Six power transistors switch up to 17 A for a router's motor, on a circuit board inside the grip. Their heat passes through the board to its back, where this part hands it to the cooling air. Sizes are from the middle of its contact face.

- Contact: a soft thermal pad, 23 x 44 x 0.5 mm, lies between board and part, with its long side along the grip.
- Screws: two 2.9 mm pan heads, 5.5 mm across, on the long centreline, 17.75 mm to either side of the middle. They press part, pad and board against the housing, and are driven from the air side.
- Air: a fan draws it along the grip, with some wood dust in it.
- Room: 27 mm behind the pad. Motor leads pass 12.8 mm to one side of the centreline, and a battery lead 22.9 mm above the middle.
- The tool is held in one hand, so weight counts.
- Quantity: 50,000 a year.

Air takes up heat in proportion to the surface it meets, and it flows one way here, along the grip. Straight fins in that direction give a constant section, so the part is sawn from an extrusion. 6063 conducts heat well, extrudes into thin fins and is light.

The base is 23 x 44 mm and covers the whole pad. It is 3 mm thick, to spread the heat to the outer fins and to press the pad evenly between the two screws.

Six fins, 10 mm high and 1.2 mm thick, have 6 x 2 x 10 x 44 = 5,280 mm² on their sides. The bare plate would offer about 1,010 mm². Within each group of three the gaps are 2.1 mm.

The two groups stand 7.4 mm apart. That lane lets the 5.5 mm screw heads and a driver reach the base, and the 3.4 mm holes are drilled in it. With 11.5 mm to each side of the centreline, the part stays 1.3 mm off the motor leads.

The model, in CadQuery:

```python
"""Heat sink."""

import cadquery as cq

SINK_SCREWS = [(10, -80.5), (10, -116)]
SINK_AT = (10, -98.25)
SINK = (23, 44, 3)
FIN_H = 10


def sink_section():
    w, t = SINK[0] / 2, SINK[2]
    fins = [(x + dx, z) for x in (-w, -w + 3.3, -w + 6.6, w - 7.8, w - 4.5, w - 1.2) for dx, z in ((0, t), (0, t + FIN_H), (1.2, t + FIN_H), (1.2, t))]
    return [(w, 0), (-w, 0), *fins[1:-1]]


result = (
    cq.Workplane("XZ")
    .polyline(sink_section())
    .close()
    .extrude(SINK[1] / 2, both=True)
    .copyWorkplane(cq.Workplane("XY", origin=(0, 0, SINK[2])))
    .pushPoints([(0, u - SINK_AT[1]) for _, u in SINK_SCREWS])
    .hole(2 * 1.7)
)
```
